A laboratory hotplate stirrer stands on four of these, on benches that are often wet. We need 40,000 a year. Heights are measured from the underside of the stirrer's case.

- The case is aluminium. Each foot has an M5 × 0.8 hole there, threaded through 8 mm of metal. Nothing may stand out of its upper end.
- At the two rear feet, the flat seat round the hole is only 12 mm across.
- The bench lies 13 mm below the case.
- A rubber disc, 14 mm across and 1 mm thick, will be stuck under the foot and needs a flat face.
- The unit weighs 24 N and carries a 220 N vessel. If it rocks on three feet, one foot takes up to 150 N.
- It is wiped with water and 70% ethanol.

Everything on this foot is round about one axis, so it is turned from bar with its own M5 stud, then faced underneath. In a wet joint stainless steel would speed corrosion of the aluminium case, so the foot is aluminium too, 6061-T6.

The body is 12 mm high, and the 1 mm rubber disc makes up the 13 mm. Its lower part is 16 mm across. With the edge rounded 0.8 mm, a 14.4 mm flat remains for the 14 mm disc. Above it a 10 mm neck stays inside the 12 mm seat, which the full diameter would overhang.

The neck's shoulder carries the load, not the thread: 150 N over the ring from 5 to 10 mm, 59 mm², is 2.5 MPa. A 3.8 mm relief, 1.5 mm long, ends the thread short of the shoulder, so the foot screws fully home. The stud is 7 mm long and stops 1 mm inside the hole.

CAD program (CadQuery, mm):

```python
"""Foot, stud up. Z = 0 is the bench; the underside of the case is at Z = BASE_Z."""

import cadquery as cq

BASE_Z = 13
FOOT_D = 16
NECK_D = 10
NECK_H = 4
FOOT_STUD = 7
SOLE_T = 1

foot = (
    cq.Workplane("XZ")
    .polyline([
        (0, SOLE_T), (FOOT_D / 2, SOLE_T), (FOOT_D / 2, BASE_Z - NECK_H),
        (NECK_D / 2, BASE_Z - NECK_H), (NECK_D / 2, BASE_Z), (1.9, BASE_Z), (1.9, BASE_Z + 1.5),
        (2.5, BASE_Z + 1.5), (2.5, BASE_Z + FOOT_STUD - 0.6), (1.9, BASE_Z + FOOT_STUD), (0, BASE_Z + FOOT_STUD),  # M5 stud
    ])
    .close()
    .revolve(360, (0, 0), (0, 1))
    .edges(cq.selectors.RadiusNthSelector(-1))
    .fillet(0.8)
)

result = foot
```
